The piston rod of a small slide has to pull its front plate without forcing it sideways, because rod and guide are never perfectly parallel. Please design the link between them, 3,000 a year.

The datum is the plate's back. The rod comes from behind and ends in an M4 stub, which reaches 7.2 mm forward of the datum through a 9 mm washer seated on the rod's shoulder. The washer's front face is at the datum and pushes the plate outward. The plate is 6 mm thick at this point, with a 6.6 mm hole. In front of that is a recess, 10 mm across and 4 mm deep, and nothing may stand out of it.

On the return stroke the link pulls with 68 N. The rod must be free to shift 0.3 mm in any direction, with end play of no more than about 0.15 mm. It is tightened from the front and must not work loose.

The link has to be tight on the rod and loose in the plate. A flanged bush does both: its shank passes through the plate and clamps the washer against the rod's shoulder, so the plate itself is never squeezed.

The shank is 6 mm across in the 6.6 mm hole, which gives 0.3 mm each way. At 6.1 mm long, it is 0.1 mm longer than the plate is thick, and that is the end play. I keep that length to a close tolerance, since any error adds straight to the play.

The flange is 9 mm across and 3.5 mm thick, and ends 0.4 mm below the front. It bears on about 29 mm² of plate, so 68 N is only 2.3 MPa.

An M4 thread runs through, with a 4.2 mm relief for the first millimetre to clear the run-out of the rod's thread. A 1.5 mm slot takes the driver, and thread lock secures it. It is turned from free-cutting steel and zinc-plated.

CAD program (CadQuery, mm):

```python
"""Coupling bush. Its flange pulls the yoke, which is the front plate, at z = 0; its shank clamps the washer to the rod's shoulder, with thread lock.

z points forward; the datum, the plate's back, is at z = -6.1, where the shank ends.
"""

import cadquery as cq

LEAD, BREAK = 0.3, 0.2  # lead-in, broken edge
YOKE_T = 10
COUPLING_DEPTH = 4
NOSE_D = 4
COUPLING_D, COUPLING_HEAD_D, COUPLING_HEAD_L, DRIVER_SLOT = 6, 9, 3.5, 1.5
COUPLING_FLOAT = 0.1  # the bush is longer than the yoke's web, so that the rod floats in the yoke
COUPLING_RELIEF_D, COUPLING_RELIEF_L = 4.2, 1  # clears the run-out of the rod's thread
COUPLING_L = YOKE_T - COUPLING_DEPTH + COUPLING_FLOAT

slot = (
    cq.Workplane("XY")
    .box(2 * COUPLING_HEAD_D, DRIVER_SLOT, DRIVER_SLOT, centered=(True, True, False))
    .translate((0, 0, COUPLING_HEAD_L - DRIVER_SLOT))
)

bush = (
    cq.Workplane("XY")
    .circle(COUPLING_HEAD_D / 2)
    .extrude(COUPLING_HEAD_L)
    .faces(">Z")
    .edges()
    .chamfer(LEAD)
    .faces("<Z")
    .workplane()
    .circle(COUPLING_D / 2)
    .extrude(COUPLING_L)
    .faces("<Z")
    .edges()
    .chamfer(BREAK)
    .faces("<Z")
    .workplane()
    .cboreHole(NOSE_D, COUPLING_RELIEF_D, COUPLING_RELIEF_L)
    .cut(slot)
)

result = bush
```
